- A pair of these joins an air cylinder's rod to the underside of a lift arm's boom.
- Boom: 50 mm square steel tube with corners of 8 mm radius. Its underside is the datum.
- Rod end: its ball is 25 mm wide and sits between the two lugs on a 20 mm pin, 42 mm below the datum. The head round the ball is 50 mm across and swings with the cylinder.
- Load: up to 6.3 kN on the pair, at 16° to 24° from the boom's length, at every lift.
- Neither the lugs nor their welds may stand out beyond the boom's sides; only the pin's head and nut do.
- 600 a year.

The cylinder pushes almost along the boom, so the lug mainly bends like a short post. Each takes half of 6.3 kN on a 42 mm lever, about 0.13 kN m. A section 48 mm long and 12 mm thick carries that at 28 MPa, and the pin bears on it at 13 MPa.

The shape is a plain tab with a round end, concentric with the pin, laser-cut from S355 plate and tumbled. It is welded to the boom. With 25.4 mm between them for the ball, two 12 mm lugs measure 49.4 mm over all and stay within the tube's width. Their outer edges lie over the tube's rounded corners, which leaves a natural groove for the weld.

The hole is cut undersize, at 19 mm; the program draws it as finished. After welding, both lugs are core-drilled in line to 19.7 mm and reamed to 20 mm, so that the pin goes through without forcing.

CAD program (CadQuery, mm):

```python
"""Rod lug, with its hole as reamed. Origin on the pin's axis; the boom's underside is at y = 42."""

import cadquery as cq

THICK = 12
BOOM_H = 50
LUG_DROP = 67
LUG_WIDE = 48
PIN = 20  # SI20, ISO 12240-4

lug_top = LUG_DROP - BOOM_H / 2

result = (
    cq.Workplane("XY")
    .moveTo(-LUG_WIDE / 2, 0)
    .threePointArc((0, -LUG_WIDE / 2), (LUG_WIDE / 2, 0))
    .lineTo(LUG_WIDE / 2, lug_top)
    .lineTo(-LUG_WIDE / 2, lug_top)
    .close()
    .moveTo(0, 0)
    .circle(PIN / 2)
    .extrude(THICK)
)
```
